Near the foot of an ATV's steering column, an arm turns the column's motion into a push on two tie rods, and it also limits the steering. It sits on the 25 mm column, whose axis is the datum. Two ball studs enter from above, 68 mm behind the axis and 18 mm to each side. Their 1:8 tapers are 13 mm across at the large end and need 19 mm of depth. A fixed 16 mm post stands 60 mm ahead of the axis, and the arm must meet it at 44° of turn either way. A hard pull on the handlebar brings up to 135 N m in both directions, and play here would be felt in the steering. It lives under the body in splashing water. Annual need: five.

Torque without play decides how the arm holds the column. A cross hole, reamed to 9 mm through arm and column, takes a fitted bolt. At 135 N m each of its two shear planes carries 5.4 kN, or 85 MPa. Parallel flanks 46 mm apart give the bolt's head and nut a flat seat.

The arm is 19 mm thick, the full depth of the ball studs' tapers. At least 6.5 mm of metal surrounds each taper's mouth.

Two horns at the front act as the stops. Their faces are set so that one meets the post squarely at 44° on each side, with about 2.3 kN at the 60 mm radius. No separate stop parts are needed on the column.

It is milled from S355 and zinc-plated, with the seats masked.

The model, in CadQuery:

```python
"""Pitman arm."""

import math
import cadquery as cq

SIDES = (-1, 1)  # left, right
LEAD_IN = 0.5


def sin(a): return math.sin(math.radians(a))


def cos(a): return math.cos(math.radians(a))


TAPERS, TAPER = {12: (15, 16), 10: (13, 19)}, 8  # ball studs by their thread: large end and length of the 1:8 seat
LOCK = 44
PITMAN_T = TAPERS[10][1]
PITMAN_BALL = (68, 18)
COLUMN_BORE = 25.03
STOP_R, STOP_D, PITMAN_FLANK = 60, 16, 23  # two horns of the arm meet a post at full lock
HORN = [(aside * sin(LOCK) - out * cos(LOCK), aside * cos(LOCK) + out * sin(LOCK), r) for out, aside, r in ((STOP_R - 14, STOP_D / 2 + 0.1, 8.5), (STOP_R + 8, STOP_D / 2 + 0.1, 2), (STOP_R + 8, 22, 6))]
PITMAN_OUTLINE = [(-46, 10, 20), *HORN, (-14, 44, 10), (-14, PITMAN_FLANK, 8.5), (25, PITMAN_FLANK, 20), (55, 31, 10), (PITMAN_BALL[0] + 13, 31, 12)]
PIN_D = 9


def rounded_outline(corners):
    """Straights between the corners (x, y, radius), with a tangent arc at each."""
    points = [cq.Vector(x, y) for x, y, _ in corners]
    outline = cq.Workplane("XY")
    for k, (b, (_, _, radius)) in enumerate(zip(points, corners)):
        into = (b - points[k - 1]).normalized()
        out = (points[(k + 1) % len(points)] - b).normalized()
        half_turn = into.getAngle(out) / 2
        reach = radius * math.tan(half_turn)
        start, end = b - into * reach, b + out * reach
        middle = b + (out - into).normalized() * (radius / math.cos(half_turn) - radius)
        outline = outline.lineTo(start.x, start.y) if k else outline.moveTo(start.x, start.y)
        outline = outline.threePointArc((middle.x, middle.y), (end.x, end.y))
    return outline.close()


def both_sides(half):
    """An outline that is symmetric about its first axis."""
    return [*half, *((x, -y, r) for x, y, r in reversed(half))]


def taper_seat(thread, mouth):
    """For a ball stud, which goes in downwards from the mouth."""
    d, length = TAPERS[thread]
    return cq.Solid.makeCone(d / 2, (d - length / TAPER) / 2, length, pnt=cq.Vector(*mouth), dir=cq.Vector(0, 0, -1))


part = (
    rounded_outline(both_sides(PITMAN_OUTLINE))
    .extrude(PITMAN_T)
    .faces(">Z")
    .workplane(origin=(0, 0, PITMAN_T))
    .cskHole(COLUMN_BORE, COLUMN_BORE + 2 * LEAD_IN, 90)
)
for s in SIDES:
    part = part.cut(cq.Workplane(obj=taper_seat(10, (PITMAN_BALL[0], s * PITMAN_BALL[1], PITMAN_T))))

pin = cq.Workplane("XZ").center(0, PITMAN_T / 2).circle(PIN_D / 2).extrude(700, both=True)

result = part.cut(pin)
```
